Each drive motor of a pool robot turns its rollers through a toothed belt. This is the small pulley on the motor's side; it runs in pool water.

Distances run along the shaft from the motor's face.

- Belt: HTD 5M, 9 mm wide, its middle at 34.3. It drives a 32-tooth wheel at 164.9 mm centres, which must turn at half the motor's speed. The wheel has a flange on the belt's outer side, at 39.5.
- Steel hub on the shaft: hexagon, 14 mm across flats, corners rounded to 1 mm, from 28 to 40. It passes on the torque.
- The shaft ends at 40, with an M4 thread for a screw with an 8 mm head.
- A fixed housing ends at 27.
- A fixed collar partly surrounds the belt, 14.5 mm from the axis.
- Torque: 1.5 N m rated, 3 N m peak, both ways, at 110 rpm.
- No grease; chlorine and fine grit.
- 30,000 a year.

Half speed at the 32-tooth wheel means 16 teeth. That gives a pitch radius of 12.7 mm and a belt pull of 1.5 / 0.0127 = 118 N, over seven teeth in mesh. Acetal carries that, does not rust and moulds with accurate teeth.

A hexagonal socket takes the hub. It is 0.08 mm tight and free of draft for 7 mm, so the hub cannot rattle when the drive reverses. Over that length the corners see about 9 MPa at rated torque and 18 MPa at peak. Some 2 mm of plastic remains between the socket's corners and the tooth roots. The tight hub keeps those corners in tension, and acetal cracks from a sharp notch, so they are rounded to 0.5 mm. That still clears the hub's 1 mm corners, by 0.03 mm.

There is one flange, 28.4 mm across, on the motor's side; it clears the collar by 0.3 mm. The outer end is open, so the belt slips on from there; the wheel's flange keeps it from working off again.

A 2.5 mm cap closes the socket beyond the shaft's end. The M4 screw passes through it and clamps it to the shaft's end. The mould parts at the flange, and the teeth draw out lengthwise with 0.6° of draft.

CAD program (CadQuery, mm):

```python
"""Output pulley. From the motor's face along its shaft."""

import math
import cadquery as cq

WALL, DRAFT_CAP, EASE = 2.5, 3.0, 0.6  # EASE: the draft of ribs, bosses and bores
BELT_5M = (5, 9, 1.17, 0.57, [(0.58, 1.94), (1.07, 1.61), (1.44, 0.97), (1.8, 0)])  # HTD 5M
TEETH_OUTPUT = 16
PULLEY_X = (168, 179.5, 182.5, 200)
OUTPUT_FLANGE = 28.4
HUB_HEX, HUB_GRIP = 14, 7  # across the flats of the motor pulley's steel hub, and the length of its socket that has no draft
SOCKET_ROUND = 0.5  # in the socket's corners, which the tight hub keeps in tension; it clears the hub's own 1 mm
MOTOR_X = 140
GEAR_SHAFT = (40, 12.5, 2)


def lean(height, draft):
    return abs(height) * math.tan(math.radians(draft))


def pitch_radius(belt, teeth):
    return belt[0] * teeth / (2 * math.pi)


def hexagon(grow=0.0):
    """The socket's section, with its flats moved outward by grow."""
    radius = (HUB_HEX - 0.08 + 2 * grow) / math.sqrt(3)
    corners = [
        (radius * math.cos(math.radians(60 * k)), radius * math.sin(math.radians(60 * k)))
        for k in range(6)
    ]
    return cq.Sketch().polygon(corners + corners[:1]).vertices().fillet(SOCKET_ROUND + grow).reset()


def drafted(lower, upper, start, end):
    """A straight-sided loft between two sections."""
    return (
        cq.Workplane("XY", origin=(0, 0, start))
        .placeSketch(lower, upper.moved(cq.Location(cq.Vector(0, 0, end - start))))
        .loft(ruled=True)
    )


def toothed(belt, teeth, start, end):
    """A toothed rim with a groove on +x: drafted, true to size in its middle, and with a lead-in at its free end."""
    half, tooth = lean(end - start, EASE) / 2, belt[4]
    r = pitch_radius(belt, teeth) - belt[3] + half
    depth, width = tooth[0][1] + 0.25, tooth[-1][0] + 0.2
    root, mouth = tooth[0][0] + 0.5, width + 0.2
    slope = (mouth - root) / (depth + 0.5)

    def groove(grow=0.0):
        side = grow * math.hypot(1, slope)
        inner, outer = r - depth - grow, r + 0.5 + grow
        a, b = root + side - grow * slope, mouth + side + grow * slope
        corners = [(inner, -a), (outer, -b), (outer, b), (inner, a), (inner, -a)]
        return cq.Sketch().polygon(corners).vertices("<X").fillet(0.9 + grow).reset()

    rim = (
        cq.Workplane("XZ")
        .polyline([(0, start), (r, start), (r - 2 * half, end - 1), (r - 2 * half - 0.8, end), (0, end)])
        .close()
        .revolve(360, (0, 0, 0), (0, 1, 0))
    )
    cutter = drafted(groove(), groove(2 * half), start, end)
    for k in range(teeth):
        rim = rim.cut(cutter.rotate((0, 0, 0), (0, 0, 1), k * 360 / teeth))
    return rim


start, tip = PULLEY_X[0] - MOTOR_X, GEAR_SHAFT[0]
grip = tip - HUB_GRIP

flange = cq.Workplane("XY", origin=(0, 0, start)).circle(OUTPUT_FLANGE / 2).extrude(1.4)
cap = cq.Workplane("XY", origin=(0, 0, tip)).circle(19 / 2).extrude(WALL, taper=DRAFT_CAP)
pulley = flange.union(toothed(BELT_5M, TEETH_OUTPUT, start + 1.4, tip)).union(cap)

pulley = (
    pulley
    .cut(cq.Workplane("XY", origin=(0, 0, grip)).placeSketch(hexagon()).extrude(HUB_GRIP))
    .cut(drafted(hexagon(lean(grip - start, EASE)), hexagon(), start, grip))
    .cut(drafted(hexagon(0.35), hexagon(0.35 - lean(0.6, 30)), start, start + 0.6))
    .cut(cq.Workplane("XY", origin=(0, 0, tip)).circle(4.4 / 2).extrude(WALL))
)

result = pulley
```
